A tipping trailer's load floor is 3 mm plywood, 364 mm wide between its side walls, and carries 20 kg. A lift raises it on the centreline only, between 57 and 121 mm ahead of this part, so both halves of the floor hang outwards. This part stiffens the floor across its width. Two lengthwise stiffeners, 3 mm thick and reaching 27 mm below the floor, cross it at 17 mm each side of the centreline; they run on through and can be notched by half their height. At each side wall a seat with a 3.2 mm slot takes the last 26 mm of its length, with the slot's bottom 27 mm below the floor. The place is damp and gritty. Five a year.

Stiffness across the floor comes from height, so this is a strip on edge: 3 mm birch plywood, 364 mm long and 27 mm high under the floor. That fills the seats at both ends and ends level with the lengthwise stiffeners.

Where it crosses them, both are halved. I cut this one from below, 3.2 mm wide and 13.5 mm high, and leave its upper half whole. Lifted in the middle and loaded at both sides, the floor bends with its top stretched and its lower edge pressed together. The notches are then on the pressed side, with the stiffeners glued into them, and the stretched side has no cut.

Two tabs, each 73 mm long, reach up through the floor and finish flush with its top, so the load still slides over them. They fix the strip's place and give the glue its shear area.

The part is laser-cut like the rest of the floor, with no fixture to make.

CAD program (FreeCAD, mm):

```python
"""Cross member, drawn flat: x across from the floor's centreline, y up from the side walls' lower edge, 49 mm below the floor's underside."""

import FreeCAD as App
import Part
from FreeCAD import Vector

SIDES = (-1, 1)  # left, right
PLY = 3  # set to the measured sheet: slots and fingers follow it
PLAY = 0.2  # of a tab in its slot
BODY_HALF = 185
FLOOR_Z = 49
INSIDE_HALF = BODY_HALF - PLY
WEB_X = 17
WEB_Z = 22
CROSS_FINGERS = 5
ODD = 1


def patch(x0, x1, y0, y1):
    """A rectangle between these limits, as thick as the sheet."""
    return Part.makeBox(abs(x1 - x0), abs(y1 - y0), PLY, Vector(min(x0, x1), min(y0, y1), 0))


def cut_fingers(shape, way, start, end, count, which, at, depth=PLY, play=PLAY / 2):
    """Divides a joint along X or Y into fingers and cuts away the odd or the even ones, about the line at."""
    pitch = (end - start) / count
    for k in range(which, count, 2):
        run, across = (start + k * pitch - play, start + (k + 1) * pitch + play), (at - depth / 2, at + depth / 2)
        shape = shape.cut(patch(*(run + across if way == "X" else across + run)))
    return shape


def cut_tabs(shape, way, start, end, count, which, at):
    """Leaves the odd or the even fingers standing as tabs."""
    return cut_fingers(shape, way, start, end, count, 1 - which, at, play=0)


p = patch(-INSIDE_HALF, INSIDE_HALF, WEB_Z, FLOOR_Z + PLY)
p = cut_tabs(p, "X", -INSIDE_HALF, INSIDE_HALF, CROSS_FINGERS, ODD, FLOOR_Z + PLY / 2)
slot_half = (PLY + PLAY) / 2
slot_reach = (FLOOR_Z - WEB_Z) / 2
for k in SIDES:
    p = p.cut(patch(k * WEB_X - slot_half, k * WEB_X + slot_half, WEB_Z - slot_reach, WEB_Z + slot_reach))

result = p.removeSplitter()
Part.show(result)
```
